- Front and both sides of a dust-tight box for 400 V switchgear, inside a lathe's column.
- Datum: the middle of the box's back plate; x across, z up, depth toward the front.
- The back plate is 250 mm wide. Its folded roof and floor stand 256 apart, with inside bends of radius 2, and run forward to the column's front sheet at depth 123.
- Devices reach a depth of 91. They sit on two rails, 140 long, which are fitted from the front once the box is closed. All devices lie within x ±65 and z ±101.
- Lid: 176 × 238 with a rubber gasket, six M4 screws at x ±80.5, z 0 and ±104. It comes off through a 180 × 242 opening in the column.
- Cooling air for the column needs at least 15 mm between the lid's screws and the column's front sheet. Lid, gasket and screw heads take 6.3 mm.
- Fine wood dust; 300 a year.

The back plate already brings roof and floor, so a single U-shaped sheet closes the box. It is laser-cut from 1.9 mm DC01 and folded twice, to 250 mm wide, 256 high and 100 deep. Its seams with the plate are welded tight against dust. The rear corners of both sides are rounded by 2 mm, so that they fit into the plate's bends.

A depth of 100 mm leaves 7 mm between the tallest device and the front's inner face. In front of the lid's screws 16.7 mm remain for the air.

The window is 146 × 216 mm. The 140 mm rails pass through it flat, and every device can be reached with a screwdriver. Around it the lid covers a land 15 mm wide at the sides and 11 mm above and below, which the gasket needs as its seat. The six M4 threads are cut in this land. In 1.9 mm of sheet they have fewer than three turns, enough for a light lid.

CAD program (build123d, mm):

```python
"""Switchgear front. Front and sides of the switchgear's box, seam-welded to its plate."""

from build123d import *

X, Y, Z = Vector(1, 0, 0), Vector(0, 1, 0), Vector(0, 0, 1)
ADD, CUT, KEEP = Mode.ADD, Mode.SUBTRACT, Mode.INTERSECT
GA14 = 1.9
GEAR_PLATE_W = 250
GEAR_PLATE_H = 256
GEAR_BOX_DEPTH = 100
GEAR_WINDOW = (146, 216, 6)
GEAR_LID_SCREWS = [(x, z) for x in (-80.5, 80.5) for z in (-104, 0, 104)]


def at(x=0, y=0, z=0, way=Z, across=None):
    """A place whose z points along way, and whose x along across."""
    across = across or (Y if abs(way.X) > 0.5 else X)
    return Plane(origin=(x, y, z), x_dir=across, z_dir=way).location


def both(size):
    return -size, size


def outline(points):
    """A sketch through corners (u, v), or (u, v, radius) where they are rounded."""
    with BuildSketch() as sketch:
        with BuildLine():
            Polyline(*[p[:2] for p in points], close=True)
        make_face()
        for u, v, radius in (p for p in points if len(p) == 3):
            fillet(sketch.vertices().sort_by_distance((u, v, 0))[0], radius)
    return sketch.sketch


def oblong(w, h, r=0, centre=(0, 0)):
    return [(centre[0] + u * w / 2, centre[1] + v * h / 2, r)[:3 if r else 2] for u, v in ((-1, -1), (1, -1), (1, 1), (-1, 1))]


def folded(line, t, r):
    """The section of a sheet that lies to the left of a line, bent at its corners with the inner radius r."""
    points = [Vector(p) for p in line]
    lefts = [Z.cross(b - a).normalized() for a, b in zip(points, points[1:])]
    near, far = [], []
    for p, a, b in zip(points, lefts[:1] + lefts, lefts + lefts[-1:]):
        q, turn = p + (a + b) * (t / (1 + a.dot(b))), a.cross(b).Z
        near.append((p.X, p.Y) + ((r + t * (turn > 0),) if abs(turn) > 1e-6 else ()))
        far.append((q.X, q.Y) + ((r + t * (turn < 0),) if abs(turn) > 1e-6 else ()))
    return near + far[::-1]


def slab(axis, shape, start, end, mode=ADD):
    """Extrudes corners or a sketch along an axis: "X" takes (y, z), "Y" (x, z), "Z" (x, y)."""
    plane, way = {"X": (Plane.YZ, X), "Y": (Plane.XZ, Y), "Z": (Plane.XY, Z)}[axis]
    sketch = outline(shape) if isinstance(shape, list) else shape
    extrude(Pos(way * start) * (plane * sketch), end - start, dir=way, mode=mode)


def rods(d, places, way, length, mode=ADD):
    with Locations(*[at(*p, way) for p in places]):
        Cylinder(d / 2, length, align=(Align.CENTER, Align.CENTER, Align.MIN), mode=mode)


def holes(d, places, way, depth):
    rods(d, places, way, depth, CUT)


half, front = GEAR_PLATE_W / 2, -GEAR_BOX_DEPTH
with BuildPart() as part:
    slab("Z", folded([(-half, 0), (-half, front), (half, front), (half, 0)], GA14, 2), *both(GEAR_PLATE_H / 2))
    slab("X", oblong(2 * GEAR_BOX_DEPTH, GEAR_PLATE_H, 2, (front, 0)), *both(half), KEEP)
    slab("Y", oblong(*GEAR_WINDOW), front, front + GA14, CUT)
    holes(4, [(x, front, z) for x, z in GEAR_LID_SCREWS], Y, GA14)

result = part.part
```
